- Joins a robot's elbow to the hollow reducer that rolls the forearm, and houses the gear pair between motor and reducer.
- Datum: the elbow's seat face, on the roll axis. The elbow has a 190 mm bore, 5 mm deep.
- Reducer: sits 45 mm ahead, with a 150 mm spigot. M8 x 100 screws on a 170 mm circle pass through to the elbow.
- Motor: 60 mm square, on the elbow's side, 53 mm off the axis; 50 mm pilot, four M5 on 70.
- Gears, module 1: 68 teeth on the axis, 38 on the motor, between 22 and 36 mm ahead.
- The large gear runs in a 35 x 47 x 7 bearing. A 28 x 40 x 7 seal behind it runs on a cable sleeve.
- A gauge with two pins finds the roll's zero: one enters a reamed 4 mm hole in the case's rim, 39 mm ahead and 15 degrees round from the motor, the other a hole in the part that rolls.
- It carries up to 1,960 N m of bending in an emergency stop and holds grease. 300 a year.

Almost every surface is round and shares the roll axis, so the case is turned from a sawn 6061-T6 blank; only the motor seat and the holes are milled.

The cavity takes the reducer's 150 mm spigot. Its 75 mm radius also clears the motor gear, whose teeth reach 53 + 20 = 73 mm. The floor is 19 mm thick because it stacks the 7 mm bearing, 0.5 mm of float, a 7.5 mm deep bore for the seal and a 4 mm lip. Bearing and motor bores keep 4.5 mm of metal between them.

Of twelve screw places on the 170 mm circle I use eleven, since the twelfth would run into the motor's flange. The elbow joint bends the case in the plane of that gap, so the two screws beside it take the most. They lie 81 mm from the eleven screws' common centre line, and the squares of all eleven distances add up to 0.0355 m2, so bending adds about 1,960 x 0.081 / 0.0355 = 4.5 kN to each. Two sunk M5 screws and a pin hold the case to the elbow while the reducer is off, and two plugged holes serve for filling and venting.

The part in CadQuery (millimetres):

```python
"""Gear case of J4, the forearm's roll axis: z = 0 carries the motor and bears on the elbow."""

import math
import cadquery as cq

LEAD = 0.8  # lead-in chamfer of pilots and seats
PLAY = 0.04  # comes off a pilot's diameter
FLOAT = 0.5  # end float of a support bearing's outer ring
PITCH = {3: 0.5, 4: 0.7, 5: 0.8, 6: 1, 8: 1.25, 10: 1.5, 12: 1.75, 16: 2}
TAP_DRILL = {3: 2.5, 4: 3.3, 5: 4.2, 6: 5, 8: 6.8, 10: 8.5, 12: 10.2, 16: 14}
CLEAR = {3: 3.4, 4: 4.5, 5: 5.5, 6: 6.6, 8: 9, 10: 11, 12: 13.5}
SPOT = {3: 6.5, 4: 8, 5: 10, 6: 11, 8: 14.5, 10: 18, 12: 20}


def ring(d, count, start=0):
    """Places on a bolt circle."""
    return [polar(d / 2, start + 360 * k / count) for k in range(count)]


def polar(r, angle):
    return r * math.cos(math.radians(angle)), r * math.sin(math.radians(angle))


def radial(angle, r, z):
    return cq.Workplane(cq.Plane(origin=(*polar(r, angle), z), xDir=(0, 0, 1), normal=(*polar(1, angle), 0)))


MOTOR_PILOT, MOTOR_PCD, MOTOR_M, MOTOR_CORD = 50, 70, 5, 50
GEAR_OD, GEAR_SPIGOT = 190, 150
J4_CASE_M, J4_CASE = 8, ring(170, 12)[1:]  # the motor stands where the twelfth would
PLUG_M = 10
CORD, CORD_SQUEEZE, CORD_OUT, CORD_GROOVE = 2, 0.45, 2.5, 2.6  # O-rings lie this far outside a pilot
J4_MODULE = 1
J4_PINION = 38
J4_WHEEL = 68
J4_MOTOR_Z = J4_MODULE * (J4_PINION + J4_WHEEL) / 2
CASE_L, CASE_WALL = 45, 19
# keep the gear case on the elbow without the reducer
CASE_BOLTS_M, CASE_BOLTS, CASE_SEAT = 5, [polar(85, 105), polar(85, -105)], 14
DOWEL_D, DOWEL_HELD, CASE_DOWEL = 6, 8, [polar(85, 165)]  # held: the length that is pressed in
J4_BEARING, J4_SEAL = (35, 47, 7), (28, 40, 7)
MARK_D, MARK_DEPTH, J4_MARK = 4, 6, 15

CASE_R, CASE_SEAL_Z, CASE_HOLE = (GEAR_OD - 3 * PLAY) / 2, 4, 32
CASE_PLUGS, CASE_PLUG_Z = (75, -75), 31

# Turned body with the seats of reducer, bearing and seal
spigot_r, bearing_r, seal_r = GEAR_SPIGOT / 2, J4_BEARING[1] / 2, J4_SEAL[1] / 2
bearing_z = CASE_WALL - J4_BEARING[2] - FLOAT
case = (
    cq.Workplane("XZ")
    .polyline([
        (CASE_HOLE / 2, 0), (CASE_R - LEAD, 0), (CASE_R, LEAD), (CASE_R, CASE_L),
        (spigot_r + LEAD, CASE_L), (spigot_r, CASE_L - LEAD), (spigot_r, CASE_WALL),
        (bearing_r + 0.5, CASE_WALL), (bearing_r, CASE_WALL - 0.5), (bearing_r, bearing_z),
        (seal_r + 0.5, bearing_z), (seal_r, bearing_z - 0.5), (seal_r, CASE_SEAL_Z),
        (CASE_HOLE / 2, CASE_SEAL_Z),
    ])
    .close()
    .revolve(360, (0, 0), (0, 1))
)

# Motor: pilot bore with its lead-in, O-ring groove and four blind threads, drilled three pitches deeper
pilot_r = MOTOR_PILOT / 2
pilot = (
    cq.Workplane("XZ", origin=(J4_MOTOR_Z, 0, 0))
    .polyline([(0, 0), (pilot_r + 0.4, 0), (pilot_r, 0.4), (pilot_r, CASE_WALL), (0, CASE_WALL)])
    .close()
    .revolve(360, (0, 0), (0, 1))
)
motor_face = cq.Workplane("XY", origin=(J4_MOTOR_Z, 0, 0))
cord_r = MOTOR_CORD / 2 + CORD_OUT
groove = (
    motor_face.circle(cord_r + CORD_GROOVE / 2).circle(cord_r - CORD_GROOVE / 2)
    .extrude(CORD - CORD_SQUEEZE)
)
motor_holes = motor_face.pushPoints(ring(MOTOR_PCD, 4, 45))
threads = motor_holes.circle(MOTOR_M / 2).extrude(2 * MOTOR_M)
drills = motor_holes.circle(TAP_DRILL[MOTOR_M] / 2).extrude(2 * MOTOR_M + 3 * PITCH[MOTOR_M])
case = case.cut(pilot).cut(groove).cut(threads).cut(drills)

# Dowel seat, one deeper than the dowel goes
case = case.cut(
    cq.Workplane("XY").pushPoints(CASE_DOWEL).circle(DOWEL_D / 2).extrude(DOWEL_HELD + 1)
)

# Bolts
case = case.cut(
    cq.Workplane("XY", origin=(0, 0, CASE_SEAT)).pushPoints(CASE_BOLTS)
    .circle(SPOT[CASE_BOLTS_M] / 2).extrude(CASE_L - CASE_SEAT)
)
for m, places in ((CASE_BOLTS_M, CASE_BOLTS), (J4_CASE_M, J4_CASE)):
    case = case.cut(cq.Workplane("XY").pushPoints(places).circle(CLEAR[m] / 2).extrude(CASE_L))

# Plugs and zero mark
for angle in CASE_PLUGS:
    case = case.cut(radial(angle, CASE_R + 1, CASE_PLUG_Z).circle(PLUG_M / 2).extrude(-(22 + 1)))
case = case.cut(
    radial(J4_MARK, GEAR_OD / 2 + 2, CASE_L - 6).circle(MARK_D / 2).extrude(-(MARK_DEPTH + 2))
)

result = case
```
